The vibrating plate that smooths fresh concrete behind a robot is a folded aluminium tray, open at both sides, and each side needs an end that keeps slurry out and stiffens the section against a shaking force of 0.53 kN at 50 Hz. From the rear, at the underside, the tray's section runs flat for 288 mm and then rises at 20° over the last 35 mm of its 323 mm length, with a rear wall 48 mm high, a front wall 67 mm high and outside bend radii of 7 mm. The end is welded on and slides over the concrete with the tray, and 400 are needed a year.

The lower outline has to follow the tray exactly: flat sole, nose raised at 20° and 7 mm radii at the bends. Any edge standing proud would score the surface. A laser cuts that profile directly from flat sheet, without folding.

It is 3 mm 5052-H32 aluminium, which welds to the tray. Set upright across the section, it ties the sole to the front and rear walls and stops them from flapping.

Only the top edge is free. It stands 67 mm high at the front, level with the front wall, where concrete arrives. From 45 mm behind the front it slopes down to about 45 mm near the middle, and ends at 40 mm at the rear, 8 mm below the rear wall's edge. That leaves out metal that would have to be shaken, and the upper bends are rounded at 20 and 50 mm so that cracks have no corner to start from.

The part in FreeCAD (millimetres):

```python
"""Pan end. Drawn lying flat, from the middle of the tray's length at its underside: x is forward, y is up, z runs through the sheet."""

import math
import FreeCAD as App
import Part
from FreeCAD import Vector

PAN_X = (-1095, -772)
PAN_T = 3
PAN_LIPS = (48, 67)
PAN_NOSE_L, PAN_NOSE_ANGLE = 35, 20  # the sole turns up at the front, so that it rides onto the concrete
PAN_L = PAN_X[1] - PAN_X[0]


def blend(before, corner, after, radius):
    """Start, middle and end of the arc that rounds a corner."""
    a, b = (before - corner).normalize(), (after - corner).normalize()
    half = a.getAngle(b) / 2
    run = radius / math.tan(half)
    return corner + a * run, corner + (a + b).normalize() * (radius / math.sin(half) - radius), corner + b * run


def outline(corners):
    """A closed outline through corners (u, v, radius)."""
    points = [Vector(u, v, 0) for u, v, r in corners]
    turns = [blend(points[k - 1], p, points[(k + 1) % len(points)], c[2]) for k, (p, c) in enumerate(zip(points, corners))]
    edges = []
    for last, turn in zip(turns[-1:] + turns, turns):
        if (turn[0] - last[-1]).Length > 1e-6:
            edges.append(Part.LineSegment(last[-1], turn[0]).toShape())
        edges.append(Part.Arc(*turn).toShape())
    return Part.Face(Part.Wire(edges))


def sole(r):
    """The corners of the tray's underside from rear to front."""
    nose, x = math.radians(PAN_NOSE_ANGLE), PAN_L / 2
    return [(-x, 0, r), (x - PAN_NOSE_L, 0, r), (x, PAN_NOSE_L * math.tan(nose), r)]


def make_pan_end():
    profile = outline([(-PAN_L / 2, PAN_LIPS[0] - 8, 2), *sole(r=2 * PAN_T + 1), (PAN_L / 2, PAN_LIPS[1], 2),
                       (PAN_L / 2 - 45, PAN_LIPS[1], 20), (-20, PAN_LIPS[0] - 3, 50)])
    return profile.extrude(Vector(0, 0, PAN_T))


result = make_pan_end()
Part.show(result)
```
